Customers bolt their tooling to this rotating top of a small rotary actuator. Depths are measured down from the tool face.

- Tooling: rim 42 h8, recess 18 H8, six M4 on a 32 mm circle, a 3 H8 dowel slot at 16 mm radius midway between two holes. A 6 mm hose passes through the centre.
- Spindle below: 20.01 mm diameter, its end 8 mm down, six M2.5 threads on a 12.5 mm circle.
- Bearing inner ring around the spindle: 23.8 mm outside, 11.5 mm down; the table must clamp it. The outer ring starts at 24.3 mm.
- Fixed cover: top 6.5 mm down, bore 26 mm. A groove 4.4 mm wide and 1.3 deep at 13.7 mm radius limits the free swing.
- Two stop arms, 90 degrees apart, seat 19 mm from the axis. Each has two M2.5 screws 8 mm apart, 3.8 mm down.
- Loads: 78 N thrust or radial, 2 N m tilting; torque 0.32 N m running, 2 N m at rest.
- Dry air; 1,500 a year.

Nearly every face is round, so I turn the table from 6061 bar, with rim and recess in one chucking so that they run true to each other. The disc is 6 mm thick and clears the cover by 0.5 mm.

A 23.4 mm nose reaches down to the inner ring and stays clear of the outer one. The socket's floor stops 0.2 mm above the spindle, so the six screws clamp the bearing. Their heads sit in the 4.5 mm deep recess.

Two milled flats take the arms. Their M2.5 threads pass the M4 tool threads with 0.75 mm of wall and leave 0.95 mm underneath; M3 would leave only 0.5 mm beside the tool threads. An M2 thread underneath holds a screw whose head runs in the cover's groove.

Anodising adds 0.01 mm to an outside diameter and takes 0.01 mm off a bore, so the rim is cut to 41.97 and the recess to 18.02 mm.

CAD program (CadQuery, mm):

```python
"""Table. Its own z = 0 is the underside of the disc. The nose stands on the main bearing's inner ring, and the socket's floor clear of the spindle."""

import math

import cadquery as cq

PITCH = {2: 0.4, 2.5: 0.45, 3: 0.5, 4: 0.7, 5: 0.8, 6: 1, 15: 1}
CORE = {2: 1.6, 2.5: 2.05, 3: 2.5, 4: 3.3, 5: 4.2, 6: 5.2, 15: 14}
CLEAR = {2: 2.2, 2.5: 2.7, 5: 5.5}
POINT = 0.3  # length of a drill's point, in diameters
LEAD_IN = 0.3
EDGE = 0.5
PILOT_UNDER, RECESS_OVER = 0.03, 0.02
DOWEL_W, DOWEL_RUN, DOWEL_DEPTH = 3, 2, 4  # slots 3 H8 for ISO 2338 dowels
MAIN_BEARING = (20, 32, 7, 23.8, 24.3)
MAIN_Z = 23.5
MAIN_JOURNAL_D = MAIN_BEARING[0] + 0.01
CLAMP_GAP = 0.2  # left over the spindle, so that the table clamps a main bearing of any width from 6.88 to 7
MAIN_TOP = MAIN_Z + MAIN_BEARING[2]
RING_RELIEF = 0.3
WHEEL_TOP = 34
SLIP = 0.03
STROKE = 90
ORIGIN_R, ORIGIN_ANGLE, ORIGIN_THREAD, ORIGIN_SEAT_D = 13.7, 90, 3.7, 4.4
TABLE_D, TABLE_T, TABLE_TOP, BORE_D = 42 - PILOT_UNDER, 6, 42, 8  # rim 42 h8
TABLE_Z = TABLE_TOP - TABLE_T
RECESS_D, RECESS_DEPTH, TABLE_HUB_D = 18 + RECESS_OVER, 4.5, 25  # recess 18 H8
TABLE_NOSE_D = 23.4  # bears on the main bearing's inner ring
TOOL_HOLES = [(32 / 2 * math.cos(math.radians(a)), 32 / 2 * math.sin(math.radians(a))) for a in range(0, 360, 60)]
TABLE_SCREWS = [(12.5 / 2 * math.cos(math.radians(a)), 12.5 / 2 * math.sin(math.radians(a))) for a in range(30, 390, 60)]
TABLE_DOWEL_R, TABLE_DOWEL_ANGLE, TABLE_DOWEL_W = 16, 30, DOWEL_W + RECESS_OVER  # slot 3 H8
ARM_ANGLES = [180, 180 + STROKE]
ARM_SEAT = 19
ARM_SCREWS = [-4, 4]
ARM_SCREW_Z = 38.2
ARM_SCREW_D, ARM_THREAD = 2.5, 6.2  # 0.75 of wall stays beside the tool threads, and 0.95 underneath


def turned(profile):
    """A solid of revolution about z from corners (diameter, z)."""
    return (
        cq.Workplane("XZ")
        .polyline([(d / 2, z) for d, z in profile])
        .close()
        .revolve(360, (0, 0, 0), (0, 1, 0))
    )


def drill_depth(d, depth):
    """Depth of the core hole under a blind thread."""
    return depth + 1.5 * PITCH[d] + 0.1


def tapped(d, depth, point=POINT):
    """The room of a blind tapped hole that runs toward -z: thread, core hole and drill point."""
    core, floor = CORE[d], -drill_depth(d, depth)
    return turned([(0, 0), (d, 0), (d, -depth), (core, -depth), (core, floor), (0, floor - point * core)])


nose, socket, floor = MAIN_TOP - TABLE_Z, WHEEL_TOP + CLAMP_GAP - TABLE_Z, TABLE_T - RECESS_DEPTH
socket_d = MAIN_JOURNAL_D + SLIP
disc = turned([
    (socket_d + 2 * LEAD_IN, nose), (TABLE_NOSE_D, nose), (TABLE_NOSE_D, nose + RING_RELIEF), (TABLE_HUB_D, nose + RING_RELIEF),
    (TABLE_HUB_D, 0), (TABLE_D - 2 * EDGE, 0), (TABLE_D, EDGE), (TABLE_D, TABLE_T - EDGE), (TABLE_D - 2 * EDGE, TABLE_T),
    (RECESS_D + 2 * EDGE, TABLE_T), (RECESS_D, TABLE_T - EDGE), (RECESS_D, floor), (BORE_D, floor), (BORE_D, socket),
    (socket_d, socket), (socket_d, nose + LEAD_IN)])
arm_thread, origin_thread = tapped(ARM_SCREW_D, ARM_THREAD), tapped(2, ORIGIN_THREAD)

# tool face: six M4 and a dowel slot
table = (
    disc.copyWorkplane(cq.Workplane("XY", origin=(0, 0, TABLE_T)))
    .pushPoints(TOOL_HOLES)
    .cskHole(4, 4 + 2 * LEAD_IN, 90)
    .polarArray(TABLE_DOWEL_R, TABLE_DOWEL_ANGLE, 360, 1)
    .slot2D(DOWEL_RUN + TABLE_DOWEL_W, TABLE_DOWEL_W)
    .cutBlind(-DOWEL_DEPTH)
    .pushPoints(TABLE_SCREWS)
    .hole(CLEAR[2.5])
)

# a flat with two threads for each arm
flat = (
    cq.Workplane("XY")
    .box(TABLE_D, TABLE_D, 2 * TABLE_T, centered=(False, True, True))
    .translate((ARM_SEAT, 0, 0))
)
arm_thread = arm_thread.rotate((0, 0, 0), (0, 1, 0), 90)
for angle in ARM_ANGLES:
    table = table.cut(flat.rotate((0, 0, 0), (0, 0, 1), angle))
    for y in ARM_SCREWS:
        screw = arm_thread.translate((ARM_SEAT, y, ARM_SCREW_Z - TABLE_Z))
        table = table.cut(screw.rotate((0, 0, 0), (0, 0, 1), angle))

# seat and thread of the origin bolt
origin_seat = cq.Workplane("XY").circle(ORIGIN_SEAT_D / 2).extrude(nose)
origin_thread = origin_thread.rotate((0, 0, 0), (1, 0, 0), 180)
for room in (origin_seat, origin_thread):
    table = table.cut(room.translate((ORIGIN_R, 0, 0)).rotate((0, 0, 0), (0, 0, 1), ORIGIN_ANGLE))

result = table
```
